We need the large gear of a sliding pair that selects the fast range in a milling machine's table feed, 200 a year. It is pressed on the small gear's hub, which is 20.04 mm across and reaches from 8 to 31 mm, measured from the small gear's free face.

After an 18 mm shift it must mesh over 28 to 36 mm with a 17-tooth gear of module 1.5, on an axis 48 mm away. Before the shift, a fixed gear on that same axis, 73.5 mm across, stands beside it; its teeth end at 8 mm, its 20 mm hub at 16 mm. They must not touch.

A 6 mm pin shifts the pair. It works at 25 mm and reaches to 13.7 mm from the shaft's axis. The box's floor is 39 mm from that axis. The gear carries up to 39 N m, when the overload pin shears. Gears are shifted at standstill, in splashed oil.

The mating gear and the 48 mm centre distance give 47 teeth, 73.5 mm over the tips. That clears the floor by 2.2 mm. The teeth lie from 10 to 18 mm, which leaves 2 mm to the fixed gear beside them. The 25 mm boss that sets this gap still touches the fixed gear's side with its edge: that gear comes to 48 - 36.75 = 11.25 mm from the shaft's axis, and the boss reaches 12.5 mm. The boss must come down to 22 mm before the gear is made. The tips clear the fixed gear's hub by 48 - 36.75 - 10 = 1.25 mm.

I hob it from C45 and harden the teeth and the groove. Their ends are chamfered to enter mesh. At 39 N m the tooth load is 39 / 0.03525 = 1,100 N, or about 1,100 / (8 × 1.5 × 0.4) = 230 MPa at the root.

On the other side a 34 mm collar holds the shifting groove. It is 6.6 mm wide, which gives the pin 0.3 mm on each side. Its floor is 25 mm across, 1.2 mm clear of the pin's tip, with 2.5 mm of wall below.

The 20 mm bore uses all 23 mm of hub. It needs 39,000 / (π × 200 × 23 × 0.1) = 27 MPa of grip, and 0.04 mm of interference gives about twice that.

The model, in FreeCAD:

```python
"""Range cluster wheel."""

from math import acos, cos, degrees, pi, radians, sin, tan
import FreeCAD as App
import Part
from FreeCAD import Vector

Z = Vector(0, 0, 1)
EASE = 0.6  # radius in the corners of hardened gears, and lead-in of their bores
PRESSURE_ANGLE, BACKLASH = 20, 0.1  # backlash of a pair, in modules
FEED_M = 1.5
FEED_FACE = 8
FEED_GAP = 2
FEED_PAIRS = {"input": (32, 46), "range": (17, 47), "output": (25, 32)}  # teeth of each sliding cluster
FEED_CLUSTER = (12, 20, 25, 34, 25, 6)  # shaft, sleeve, groove's root, collar, groove's place, pin
GROOVE_PLAY = 0.3


def polar(r, angle):
    return Vector(r * cos(radians(angle)), r * sin(radians(angle)), 0)


def turned(profile):
    """An outline of (radius, z), revolved about z; a third number rounds a square corner.

    It is drawn on -x, so that the seam falls between two teeth.
    """
    corners = [Vector(-r, 0, z) for r, z, *_ in profile]
    bends = []
    for i, (corner, (_, _, *ease)) in enumerate(zip(corners, profile)):
        if ease:
            r = ease[0]
            start = corner + (corners[i - 1] - corner).normalize() * r
            end = corner + (corners[(i + 1) % len(corners)] - corner).normalize() * r
            centre = start + end - corner
            middle = centre + (corner - centre).normalize() * r
            bends.append((start, middle, end))
        else:
            bends.append((corner,))
    edges = []
    for i, bend in enumerate(bends):
        edges.append(Part.LineSegment(bends[i - 1][-1], bend[0]).toShape())
        if len(bend) == 3:
            edges.append(Part.Arc(*bend).toShape())
    return Part.Face(Part.Wire(edges)).revolve(Vector(0, 0, 0), Z, 360)


def flank(m, teeth):
    """Foot, middle and tip of an involute: radius, and half the tooth's angle there."""
    r = m * teeth / 2
    base = r * cos(radians(PRESSURE_ANGLE))
    involute = lambda radius: tan(acos(base / radius)) - acos(base / radius)
    foot, tip = max(base, r - m), r + m
    return [(s, degrees((pi / 2 - BACKLASH / 2) / teeth + involute(r) - involute(s))) for s in (foot, (foot + tip) / 2, tip)]


def tooth_arcs(m, teeth, k=0):
    """Flank, tip, flank and root of a tooth; the first stands on +x."""
    side, pitch = flank(m, teeth), 360 / teeth
    arcs = [
        [(r, -a) for r, a in side],
        [(side[2][0], s * side[2][1]) for s in (-1, 0, 1)],
        side[::-1],
        [side[0], (m * (teeth / 2 - 1.25), pitch / 2), (side[0][0], pitch - side[0][1])],
    ]
    return [Part.Arc(*(polar(r, a + k * pitch) for r, a in arc)).toShape() for arc in arcs]


def spur_teeth(m, teeth, z0, z1):
    """A toothed bar."""
    wire = Part.Wire([arc for k in range(teeth) for arc in tooth_arcs(m, teeth, k)])
    bar = Part.Face(wire).extrude(Z * (z1 - z0))
    bar.translate(Z * z0)
    return bar


def cluster_wheel(m, teeth, face, gap, sizes):
    _, sleeve, root, collar, groove, pin = sizes
    z0, z1 = face + gap, 2 * face + gap
    top = groove + pin / 2 + 3
    tip = m * (teeth / 2 + 1)
    over = 0.1  # the blank stands proud of the teeth
    half_groove = pin / 2 + GROOVE_PLAY
    blank = turned([
        (sleeve / 2 + EASE, face),
        (root / 2, face),
        (root / 2, z0, EASE),
        # The ends of the teeth are chamfered, so that they slide into mesh.
        (tip - m / 2, z0),
        (tip + over, z0 + m / 2 + over),
        (tip + over, z1 - m / 2 - over),
        (tip - m / 2, z1),
        (collar / 2, z1, EASE),
        # The groove in which a pin shifts the gear
        (collar / 2, groove - half_groove),
        (root / 2, groove - half_groove, EASE),
        (root / 2, groove + half_groove, EASE),
        (collar / 2, groove + half_groove),
        (collar / 2, top),
        (sleeve / 2, top),
        (sleeve / 2, face + EASE),
    ])
    return blank.common(spur_teeth(m, teeth, face - 1, top + 1))


result = cluster_wheel(FEED_M, FEED_PAIRS["range"][1], FEED_FACE, FEED_GAP, FEED_CLUSTER)
Part.show(result)
```
